A spring-thrown switch needs the plate that passes the spring's energy to its blades. It turns on a 48 mm bush, welded into it, through 116°, that is 58° either side of mid position. Angles below are anticlockwise from the line-end direction.

- The spring acts on a 12 mm pin, fixed in this part at radius 66, at 180° in mid position, with up to 500 N.
- The hand drives it by another 12 mm pin, on a separate arm, at radius 36. That pin goes from 335° (OFF, part at +58°) to 265° (ON, part at -58°), with up to 23 Nm.
- It turns a 25 mm square bar, at radius 64, from 62° (OFF) to 28° (ON). The bar must stay still for the first 82° of each throw, then be pushed with up to 21 Nm.

Fixed 20 mm posts stand at radius 96. 500 a year, greased, indoors.

Both delays can be cut into one flat plate. I take the pin and bar positions at OFF and ON and turn them back into the plate's own frame.

The hand's pin then moves from 277° to 323°, so it gets a curved slot with 46° of free travel, 12.3 mm wide. The bar moves from 4° to 86°, so it gets a notch with 82° of free travel, open at the rim. The notch's ends are flat and meet the bar's whole side: 21 Nm / 0.064 m = 330 N over 22 x 5 mm, or 3 MPa.

The plate is 5 mm S355, laser cut and zinc plated once bush and pin are welded in. The hand's pin presses with 23 / 0.036 = 640 N, about 11 MPa on the slot's end. Between slot and bush hole 5.7 mm of metal remains.

The rim is at radius 76.5, with a lobe to 80 around the spring's pin, which passes the posts with 6 mm to spare.

The model, in CadQuery:

```python
"""Cam. Turns loose on the hub. The drive arm's pin has free play in its slot, and the crossbar in its notch."""

from math import asin, cos, degrees, hypot, radians, sin
import cadquery as cq

SWING = 70
PLAY = 0.3
CAM_SWING, BLADE_SWING = 116, 34
HAND_PLAY = CAM_SWING - SWING
CAM_T = 5
PIN = 12
CAM_R, CAM_BUSH, CAM_PIN_R, DRIVE_ANGLE = 80, (48, 40, 28), 36, 300
BAR = 25
BAR_CORNER = 1.5
BAR_R = 64
BAR_ANGLE = 28
BAR_SLACK = 1.5
THROW_R = 66


def polar(r, angle):
    return r * cos(radians(angle)), r * sin(radians(angle))


def arc_slot(r, start, end, width):
    def cap(angle, reach):
        x, y = polar(r, angle)
        dx, dy = polar(reach, angle + 90)
        return x + dx, y + dy

    inner, outer, middle = r - width / 2, r + width / 2, (start + end) / 2
    return (
        cq.Workplane("XY")
        .moveTo(*polar(outer, start))
        .threePointArc(polar(outer, middle), polar(outer, end))
        .threePointArc(cap(end, width / 2), polar(inner, end))
        .threePointArc(polar(inner, middle), polar(inner, start))
        .threePointArc(cap(start, -width / 2), polar(outer, start))
        .close()
        .extrude(CAM_T)
    )


def bar_slot(start, end, spare):
    """The crossbar swings clear in it, and meets its flat ends."""
    inner, outer = BAR_R - BAR / 2 - BAR_SLACK, hypot(BAR_R + BAR / 2, BAR / 2) + BAR_SLACK
    middle = (start + end) / 2
    beyond_inner, beyond_outer = (degrees(asin((BAR / 2 + spare) / r)) for r in (inner, outer))
    return (
        cq.Workplane("XY")
        .moveTo(*polar(inner, start - beyond_inner))
        .threePointArc(polar(inner, middle), polar(inner, end + beyond_inner))
        .lineTo(*polar(outer, end + beyond_outer))
        .threePointArc(polar(outer, middle), polar(outer, start - beyond_outer))
        .close()
        .extrude(CAM_T)
        .edges("|Z")
        .fillet(BAR_CORNER)
    )


lobe_width = 2 * (CAM_R - THROW_R)
lobe = (
    cq.Workplane("XY")
    .center(-THROW_R / 2, 0)
    .slot2D(THROW_R + lobe_width, lobe_width)
    .extrude(CAM_T)
)

cam = (
    cq.Workplane("XY")
    .circle(BAR_R + BAR / 2)
    .extrude(CAM_T)
    .union(lobe)
    .cut(bar_slot(BAR_ANGLE + BLADE_SWING - CAM_SWING / 2, BAR_ANGLE + CAM_SWING / 2, 0.15))
    .cut(arc_slot(CAM_PIN_R, DRIVE_ANGLE - HAND_PLAY / 2, DRIVE_ANGLE + HAND_PLAY / 2, PIN + PLAY))
    .faces(">Z")
    .workplane(origin=(0, 0, 0))
    .pushPoints([(0, 0)])
    .hole(CAM_BUSH[0] + 0.2)
    .pushPoints([(-THROW_R, 0)])
    .hole(PIN)
)

result = cam
```
